When a palletizing arm's shoulder overruns, the arm must land on two rubber buffers held by this piece, with up to 19 kN on one of them when the shoulder's drive pushes with its peak torque of 1,960 Nm. In mm from the shoulder axis, x rearward, z up and y along the axis, it is clamped on a gear flange at y 74 by six of that flange's M8 screws, on a 174 circle at ±11.25°, ±33.75° and ±56.25° from +x, round a nose 160 across that reaches to y 110. The buffers, 25 across and 8 high on M6 × 12 studs, are centred on y 113: one is struck from above at (x, z) (90.2, 58), on a face whose normal leans 20.7° from upright toward the axis, the other from below at (102, −8); nothing may reach past x 140, and 300 are made a year.

The buffers stand 39 mm off the flange and the load comes as a blow, so the piece needs a solid head on a wide foot, in a metal that does not crack. Ductile iron, sand-cast without a core, gives that shape directly.

The foot is a curved strip 12 mm thick that spans 64° to each side of the head. It picks up all six screws and clears the gear's nose by 0.2 mm. The screw seats are spot-faced to 10 mm.

One head carries both buffers, back to back. It is about 50 mm high between the two seats and 21 mm thick at its waist. The upper buffer is the harder case, since its seat leans. Of 19 kN acting 27 mm above the foot, 17.8 kN points down and bends the head with 480 Nm/8,750 mm³ = 55 MPa; 6.7 kN points outward and adds 181 Nm/3,675 mm³ = 49 MPa, together about 104 MPa. The head stands partly outside the foot's rim, so the outward force also bends the foot along their joint, about 58 mm long and 12 mm thick: 6.7 kN × 33 mm = 222 Nm, and 222 Nm/1,390 mm³ = 159 MPa. The downward force twists that same section: 17.8 kN × 33 mm = 587 Nm, and 587 Nm/2,420 mm³ = 243 MPa in shear. Common ductile iron yields at about 250 MPa in tension and 145 MPa in shear, so the head bears the drive's push, but the foot as drawn does not. The foot must be made 18 mm thick, with the screw seats left at 10 mm so that the same screws fit and their heads lie flush. The lever is then 30 mm: the twist gives 534 Nm/5,070 mm³ = 105 MPa and the bending 201 Nm/3,130 mm³ = 64 MPa, which together weigh like 193 MPa in tension. An arm that arrives at full speed strikes harder, and these sums leave that out: the first arm, with the thicker foot and its full load, must be run onto each buffer at rising speed, up to full speed. If head, foot or screws give before that, the buffers need more travel, with their seats set back to suit; a speed limit near the stops is not enough, since an arm that overruns may not obey it. Both seats are milled, since their place sets the angle at which the arm stops. Each has a tapped M6 hole for the buffer's stud.

The part in CadQuery (millimetres):

```python
"""Shoulder stop."""

from math import asin, atan2, copysign, cos, degrees, dist, radians, sin, tan
import cadquery as cq

DRAFT = 1.2
STOCK = 2.5
PITCH = {6: 1}
TAP_DRILL = {6: 5}
CLEARANCE = {8: 9}
DRILL_POINT = 140
LARGE_FLANGE, LARGE_CASE_CIRCLE, LARGE_CASE_SCREW = 88, 174, 8
CASE_SCREWS = 16
J2_MOTOR_Y = -14
LEAN_STOPS, BUFFER, BUFFER_STUD, BUFFER_Y = (-41, 86), (25, 8), (6, 12), 113
STOP_FOOT, STOP_FOOT_R, STOP_FOOT_ANGLE, STOP_SCREW_SEAT = 12, (80.2, 100), 64, 10
STOP_HEAD_Y, STOP_HEAD_X, STOP_HEAD_BACK = 125.5, (89, 115), 95
STOP_SCREW_PLACES = (0, 1, 2, 13, 14, 15)  # among the case's screws
NOTCH_Z = (116, 466)
TONGUE_Z = (90, 507)
TONGUE_FLANK = (23, TONGUE_Z[0]), (37, NOTCH_Z[0])


def polar(radius, angle, centre=(0, 0)):
    return centre[0] + radius * cos(radians(angle)), centre[1] + radius * sin(radians(angle))


def rounded(corners):
    """The arcs (centre, radius, start, sweep) at the corners (u, v, radius) of a counterclockwise outline."""
    arcs = []
    for k, (u, v, radius) in enumerate(corners):
        before, after = corners[k - 1], corners[(k + 1) % len(corners)]
        way = degrees(atan2(v - before[1], u - before[0]))
        turn = (degrees(atan2(after[1] - v, after[0] - u)) - way + 180) % 360 - 180
        side = copysign(90, turn)
        centre = polar(radius / cos(radians(turn / 2)), way + turn / 2 + side, (u, v))
        arcs.append((centre, radius, way - side, turn))
    return arcs


def outline(arcs, y, inset=0):
    """A wire at y through arcs and the lines between them, moved inward by the inset."""
    wire, end = cq.Workplane("XZ", origin=(0, y, 0)), None
    for centre, radius, start, sweep in arcs:
        radius -= copysign(inset, sweep)
        first, middle, last = (polar(radius, start + sweep * t, centre) for t in (0, 0.5, 1))
        if end is None:
            wire = wire.moveTo(*first)
        elif dist(end, first) > 1e-6:
            wire = wire.lineTo(*first)
        wire, end = wire.threePointArc(middle, last), last
    return wire.close().val()


def drawn(arcs, y, length, taper=DRAFT):
    """An outline drawn along y with draft."""
    ends = [outline(arcs, y), outline(arcs, y + length, length * tan(radians(taper)))]
    return cq.Workplane(obj=cq.Solid.makeLoft(ends, True))


def leaned(point, lean):
    """A point (x, z) of the upper arm, at that lean."""
    (x, z), a = point, radians(lean)
    return cq.Vector(x * cos(a) - z * sin(a), 0, x * sin(a) + z * cos(a))


STOP_SEAT_Y = J2_MOTOR_Y + LARGE_FLANGE
STOP_SCREWS = [polar(LARGE_CASE_CIRCLE / 2, (k + 0.5) * 360 / CASE_SCREWS) for k in STOP_SCREW_PLACES]
FLANK_FOOT, FLANK_TOP = (leaned(end, LEAN_STOPS[0]) + cq.Vector(0, BUFFER_Y, 0) for end in TONGUE_FLANK)
FLANK_WAY = (FLANK_TOP - FLANK_FOOT).normalized()
FLANK_NORMAL = cq.Vector(-FLANK_WAY.z, 0, FLANK_WAY.x)
BUFFER_SEATS = [
    cq.Plane((FLANK_FOOT + FLANK_TOP) * 0.5 - FLANK_NORMAL * BUFFER[1], FLANK_WAY, FLANK_NORMAL),
    cq.Plane((sum(STOP_HEAD_X) / 2, BUFFER_Y, 0), (-1, 0, 0), (0, 0, -1)),
]


def shoulder_stop_body():
    """A curved foot, and a head that stands on it; both are drawn along y from the foot's underside."""
    parting, (inner, outer), (front, back) = STOP_SEAT_Y - STOCK, STOP_FOOT_R, STOP_HEAD_X
    inner -= STOCK

    corner, side = 4, STOP_FOOT_ANGLE + 90
    a = STOP_FOOT_ANGLE - degrees(asin(corner / (outer - corner)))
    b = STOP_FOOT_ANGLE - degrees(asin(corner / (inner + corner)))
    foot = [
        ((0, 0), outer, -a, 2 * a),
        (polar(outer - corner, a), corner, a, side - a),
        (polar(inner + corner, b), corner, side, 180 + b - side),
        ((0, 0), inner, b, -2 * b),
        (polar(inner + corner, -b), corner, 180 - b, 180 + b - side),
        (polar(outer - corner, -a), corner, -side, side - a),
    ]

    top = [BUFFER_SEATS[0].toWorldCoords((k * (BUFFER[0] / 2 + 2), 0, STOCK)) for k in (1, -1)]
    head = [
        (front - 1, -STOCK, 2),
        (back + 1, -STOCK, 2),
        (back + 1, 30, 10),
        *[(p.x, p.z, 2) for p in top],
        (STOP_HEAD_BACK, 28, 8),
        (STOP_HEAD_BACK, 10, 5),
    ]
    return drawn(foot, parting, STOP_FOOT + STOCK, 2).union(drawn(rounded(head), parting, STOP_HEAD_Y - parting))


def tapped_hole(d, depth):
    """The cutter of a tapped hole that goes down from the origin."""
    pilot, deep = TAP_DRILL[d], depth + 2 * PITCH[d]
    point = pilot / 2 / tan(radians(DRILL_POINT / 2))
    return (
        cq.Workplane("XZ")
        .polyline([(0, 1), (d / 2, 1), (d / 2, -depth), (pilot / 2, -depth), (pilot / 2, -deep), (0, -deep - point)])
        .close()
        .revolve(360, (0, 0, 0), (0, 1, 0))
        .val()
    )


def make_shoulder_stop():
    below = cq.Workplane("XZ", origin=(0, STOP_SEAT_Y, 0)).rect(400, 400).extrude(10)
    bore = cq.Workplane("XZ", origin=(0, STOP_SEAT_Y + STOP_FOOT + 1, 0)).circle(STOP_FOOT_R[0]).extrude(STOP_FOOT + 2)
    stop = shoulder_stop_body().cut(below).cut(bore)

    for plane in BUFFER_SEATS:
        pad = cq.Workplane(plane).rect(2 * BUFFER[0], 2 * (STOP_HEAD_Y - BUFFER_Y + 1)).extrude(STOCK + 1)
        stud = tapped_hole(BUFFER_STUD[0], BUFFER_STUD[1] + 2).moved(cq.Location(plane))
        stop = stop.cut(pad).cut(cq.Workplane(obj=stud))

    foot_top = cq.Plane((0, STOP_SEAT_Y + STOP_FOOT, 0), (1, 0, 0), (0, 1, 0))
    return (
        stop.copyWorkplane(cq.Workplane(foot_top))
        .pushPoints(STOP_SCREWS)
        .cboreHole(CLEARANCE[LARGE_CASE_SCREW], 15, STOP_FOOT - STOP_SCREW_SEAT)
    )


result = make_shoulder_stop()
```
